An 8 kg tracked robot hangs between its two track units on a pair of these members, which run straight across it; 20 a year. Measured from the robot's middle, they pass 10.3 mm holes in hull and sleeves, and are gripped from 179 to 189.5 mm on each side by slit collars with a 10.1 mm bore. Each end meets a track frame's metal spacer at 196 mm, inside a 10.2 mm socket, and an M5 screw from outside reaches 12 mm past that face, tightened to 3.5 N m. The track's load, 39 N a side shared by both members, acts 222 mm from the middle, and kerbs can make it five times as much. The robot has to be carried by one person.

The holes ask for a plain 10 mm round, so the open questions are metal and ends. The load acts 32.5 mm outside the collar: 39 × 5 × 0.0325 / 2 = 3.2 N m on each rod in a knock. Where the thread hollows the rod, its section modulus is 92 mm³, which gives 35 MPa. 6061-T6 yields at about 276 MPa, and a rod weighs some 80 g. In steel it would be 240 g, with nothing gained.

The length is 392 mm, from spacer to spacer, so the end faces take the screws' force squarely and are turned flat. Bright bar is round enough for the collars to grip, so the outside is left as it comes.

Both ends are tapped M5, 16 mm deep, in a hole that goes 4 mm further for the tap. The screw uses 12 mm of it, ample in aluminium. Chamfers of 0.5 mm let the rod pass hull, sleeves and collars without catching.

The model, in FreeCAD:

```python
"""Cross rod."""

import FreeCAD as App
import Part
from FreeCAD import Vector

CROSS_D = 10
CROSS_THREAD = 16
TRACK_X = 222
CROSS_SEAT = 26
Z = Vector(0, 0, 1)
SIGNS = (-1, 1)

CROSS_L = 2 * (TRACK_X - CROSS_SEAT)


def make_cross_rod():
    # It runs through hull and sleeves, and carries both track units
    rod = Part.makeCylinder(CROSS_D / 2, CROSS_L, Z * (-CROSS_L / 2))
    rims = [e for e in rod.Edges if isinstance(e.Curve, Part.Circle)]
    rod = rod.makeChamfer(0.5, rims)
    for s in SIGNS:
        end = Z * (s * CROSS_L / 2)
        rod = rod.cut(Part.makeCylinder(5 / 2, CROSS_THREAD, end, Z * -s))
        rod = rod.cut(Part.makeCylinder(4.2 / 2, CROSS_THREAD + 4, end, Z * -s))
    return rod


result = make_cross_rod()
Part.show(result)
```
